The nut of a toy vise sits behind the fixed jaw, under a workbench. Sizes are from the screw's axis and the jaw's back wall.
- Screw: PP, 16 mm thread, 4 mm pitch, 30° flanks, 1.5 mm deep. It turns under load at every use, with 230 N at worst.
- The wall leans 0.6° from square, its top away from the jaw.
- Room: 11.1 mm up to the work surface's underside, 13.5 mm to each side, where the moving jaw's guides slide, 17 mm down, and 20.2 mm back to two stops.
- The guides' hooks end the jaw's travel on the nut. They reach in to 10.8 mm from the axis and need a face 3 mm behind the wall.
- The nut is pushed up from below and must hold itself until the screw is in. A window in the wall, 8 mm wide, has its lower edge 14.6 mm down.
- 100,000 a year.

This thread works for its living, so it gets about four full turns in a 20 mm sleeve, countersunk at both ends, moulded on a loose core that is spun out afterwards. I choose ABS because the screw is PP, and unlike plastics run better on each other.

The flange, 26.4 x 21.6 x 3 mm, nearly fills the room between the guides and under the work surface, which keeps the nut from turning. It overlaps the hooks by 2.4 mm on each side. Its face leans 0.6° like the wall.

The latch has little height to bend in. A tongue straight down would have under 4 mm of free length and would snap. So the arm runs sideways under the flange, with about 10 mm to its barb. It still strains by some 3%, which it has to stand once. The barb is only 3 mm wide and stands clear of the window's sides, so the latch takes no torque.

The model, in CadQuery:

```python
"""Vise nut. Its flange bears on the back of the fixed jaw, keys it under the work surface and stops the jaw's hooks.
The arm under it latches in the bench. Z is the screw's axis and points to the moving jaw, Y is up, and the jaw's back wall
crosses the axis at z = 0"""

import math
import cadquery as cq

DRAFT, BORE_DRAFT = 1, 0.6
THREAD_D, PITCH, THREAD_DEPTH, FLANK, GROOVE_FLOOR = 16, 4, 1.5, 30, 1.3
THREAD_PLAY, END_PLAY = 0.7, 0.5  # on the diameter and along the axis
HOLE_D = THREAD_D + THREAD_PLAY
THREAD_MOUTH, MOUTH_CONE = 17.6, 40  # the nut is threaded right through, and countersunk at both ends
NUT_D = 21
NUT_T = 3
VISE_NUT_L = 20
VISE_NUT_W, VISE_NUT_H = 26.4, 21.6
LATCH_T, LATCH_H, LATCH_CATCH = 2, 2.8, 1  # the nut latches in a window
VISE_LATCH_AT = 14.6
VISE_BARB_X, VISE_BARB_W, VISE_LATCH_ROOT = 1.5, 3, 4.5  # the barb stands clear of its window's sides, and takes no torque
SIDES = (1, -1)


def tan(degrees):
    return math.tan(math.radians(degrees))


def turned(*profile):
    """A solid about Z through points (r, z), closed along the axis."""
    points = [(0, profile[0][1]), *profile, (0, profile[-1][1])]
    return cq.Workplane("YZ").polyline(points).close().revolve(360, (0, 0, 0), (0, 1, 0))


def tapered(d, z0, z1, draft=DRAFT):
    """A round boss or pin, d across at z0, that narrows toward z1."""
    return turned((d / 2, z0), (d / 2 - abs(z1 - z0) * tan(draft), z1))


def groove_width(r):
    return GROOVE_FLOOR + 2 * (r - THREAD_D / 2 + THREAD_DEPTH) * tan(FLANK)


def helix_turn(inner, outer, thinner, degrees):
    """The thread's groove between two radii, made thinner; its middle passes +X at z = 0."""
    path = cq.Wire.makeHelix(PITCH, PITCH * degrees / 360, inner)
    a, b = (groove_width(inner) - thinner) / 2, (groove_width(outer) - thinner) / 2
    return (
        cq.Workplane("XZ")
        .polyline([(inner, -a), (outer, -b), (outer, b), (inner, a)])
        .close()
        .sweep(path, isFrenet=True)
        .rotate((0, 0, 0), (0, 0, 1), -degrees / 2)
        .translate((0, 0, -PITCH * degrees / 720))
    )


def countersink(z, way):
    """The cone at one end of a threaded hole whose face lies at z and looks along way."""
    mouth, tip, slope = THREAD_MOUTH / 2, HOLE_D / 2 - THREAD_DEPTH - 0.5, tan(MOUTH_CONE)
    return turned((mouth, z + way), (mouth, z), (tip, z - way * (mouth - tip) * slope))


def thread_hole(length, ends=SIDES):
    """A hole that is threaded right through and countersunk at its ends, with z = 0 in its middle."""
    r, turns = HOLE_D / 2, int(length / PITCH) // 2 + 1
    ridge = helix_turn(r - THREAD_DEPTH, r + 0.35, END_PLAY, 360).val()
    ridges = [ridge.moved(cq.Location((0, 0, k * PITCH))) for k in range(-turns, turns + 1)]
    hole = (
        cq.Workplane("XY")
        .cylinder(length + 1, r)
        .rotate((0, 0, 0), (0, 0, 1), 45)
        .cut(cq.Workplane("XY").newObject(ridges))
    )
    for s in ends:
        hole = hole.union(countersink(s * length / 2, s))
    return hole


def nut_face(lean):
    """The plane of a nut's face, which leans like the drafted wall that it bears on."""
    return cq.Workplane("XY").transformed(rotate=(lean, 0, 0))


def barb(at, reach, width):
    """A latch's barb, at below the nut's axis: a square ledge underneath, and a ramp on top for the way in."""
    return (
        cq.Workplane("XY", origin=(0, LATCH_H / 2 - at, -1))
        .rect(width, LATCH_H)
        .extrude(reach + 1, taper=BORE_DRAFT)
        .faces(">Z")
        .edges(">Y")
        .chamfer(LATCH_CATCH + 0.5)
    )


side, low, tip = -VISE_NUT_W / 2 + 0.3, -VISE_LATCH_AT - 0.3, VISE_BARB_X + VISE_BARB_W / 2 + 0.5

flange = (
    cq.Workplane("XY", origin=(0, 0, 0.5))
    .placeSketch(cq.Sketch().rect(VISE_NUT_W, VISE_NUT_H).vertices().fillet(1))
    .extrude(-NUT_T - 0.5, taper=DRAFT)
)

# The arm goes down from the flange, then across to the barb
arm = (
    cq.Workplane("XY", origin=(0, 0, 0.5))
    .moveTo(side, low)
    .rect(VISE_LATCH_ROOT, -low, centered=False)
    .extrude(-LATCH_T - 0.5, taper=DRAFT)
    .union(
        cq.Workplane("XY", origin=(0, 0, 0.5))
        .moveTo(side, low)
        .rect(tip - side, LATCH_H + 0.4, centered=False)
        .extrude(-LATCH_T - 0.5, taper=DRAFT)
    )
)

plate = (
    flange.union(arm)
    .cut(nut_face(-BORE_DRAFT).rect(2 * VISE_NUT_W, 2 * VISE_NUT_W).extrude(5))
    .union(
        barb(VISE_LATCH_AT, LATCH_CATCH + VISE_LATCH_AT * tan(BORE_DRAFT), VISE_BARB_W)
        .translate((VISE_BARB_X, 0, 0))
    )
)

result = (
    plate.union(tapered(NUT_D, -1, -VISE_NUT_L, BORE_DRAFT))
    .cut(thread_hole(VISE_NUT_L).translate((0, 0, -VISE_NUT_L / 2)))
)
```
